At the bottom of a small pump chamber, a loose piece must seat the return spring and keep the inlet ball from floating away. Heights are from the chamber's floor.

The chamber is 12.5 mm across at the floor and widens slightly upward. A well of 6.5 mm opens in the floor. In it lies a 5 mm steel ball, its top at -1.5 when shut; it must be stopped when its top reaches 0. The spring is 6.2 mm outside and 4.6 inside, of 0.8 mm wire, with its lower end at +2. It presses with 9 to 20.5 N and must stay centred. At full stroke a soft lip, as wide as the chamber, comes down to +2.8, and a tube of about 8 mm bore around the spring to +5.3.

Alcohol must pass freely. Quantity: 50,000 a year.

The piece has to be open to liquid yet solid under the spring and over the ball. A spoked ring does both.

The ring is 12.3 mm outside, 10 mm inside and 2 mm thick. It lies on the floor with about 0.1 mm of play a side, so it centres itself, and leaves 0.8 mm under the lip at full stroke. Three spokes, 1.1 mm wide, meet in the middle. The ball stops against them, the spring stands on them, and the liquid rises between them.

A peg 7 mm high centres the spring. It is made of three fins that reach 2.2 mm from the axis. With flat ends, the corners at the foot would lie on a 4.54 mm circle and leave only 0.03 mm a side inside the coils, less than the spring's diameter may vary. So the ends are rounded to a 4.4 mm circle at the foot, which leaves 0.1 mm a side. Fins keep the section as thin as the spokes, so it doesn't sink. The top 3 mm is pointed, so the spring finds it.

PP stands alcohol. The piece is injection moulded in two plain halves with no side action. Without draft, the fins' flanks would drag in the mould over their 7 mm. So they have 1° a side, which thins the fins from 1.1 mm at the foot to 0.86 mm at the top.

The part in FreeCAD (millimetres):

```python
"""Spring guide. A spoked ring on the housing's floor: it cages the inlet ball, and seats and centres the spring"""

from math import radians, tan
import FreeCAD as App
import Part
from FreeCAD import Vector

DRAFT_ANGLE = 1
DRAFT = tan(radians(DRAFT_ANGLE))
RIBS, RIB_T = 3, 0.9  # they stop a lifted ball and let the liquid past
CAGE_D, CAGE_BORE, CAGE_T, PEG_D, PEG_H, PEG_NOSE = 12.3, 10, 2, 4.4, 7, 3

origin, z_axis = Vector(0, 0, 0), Vector(0, 0, 1)

guide = Part.makeCylinder(CAGE_D / 2, CAGE_T).cut(Part.makeCylinder(CAGE_BORE / 2, CAGE_T))
rib_w = RIB_T + 0.2
rib = Part.makeBox((CAGE_D + CAGE_BORE) / 4, rib_w, CAGE_T, Vector(0, -rib_w / 2, 0))
ribs = [rib.rotated(origin, z_axis, i * 360 / RIBS) for i in range(RIBS)]

# three fins make a pointed peg; their ends are round, to clear the spring's coils, and their flanks have draft
peg_profile = Part.makePolygon([
    Vector(0, 0, CAGE_T),
    Vector(0, PEG_D / 2, CAGE_T),
    Vector(0, PEG_D / 2 - PEG_H * DRAFT, CAGE_T + PEG_H - PEG_NOSE),
    Vector(0, RIB_T, CAGE_T + PEG_H),
    Vector(0, 0, CAGE_T + PEG_H),
    Vector(0, 0, CAGE_T),
])
peg = Part.Face(peg_profile).revolve(origin, z_axis, 360)
foot, top = RIB_T / 2 + 0.1, RIB_T / 2 + 0.1 - PEG_H * DRAFT  # half a fin's thickness
fin_profile = Part.makePolygon([
    Vector(0, -foot, CAGE_T),
    Vector(0, foot, CAGE_T),
    Vector(0, top, CAGE_T + PEG_H),
    Vector(0, -top, CAGE_T + PEG_H),
    Vector(0, -foot, CAGE_T),
])
peg_fin = Part.Face(fin_profile).extrude(Vector(PEG_D, 0, 0)).common(peg)
fins = [peg_fin.rotated(origin, z_axis, fin * 360 / RIBS) for fin in range(RIBS)]

result = guide.multiFuse(ribs + fins).removeSplitter()
Part.show(result)
```
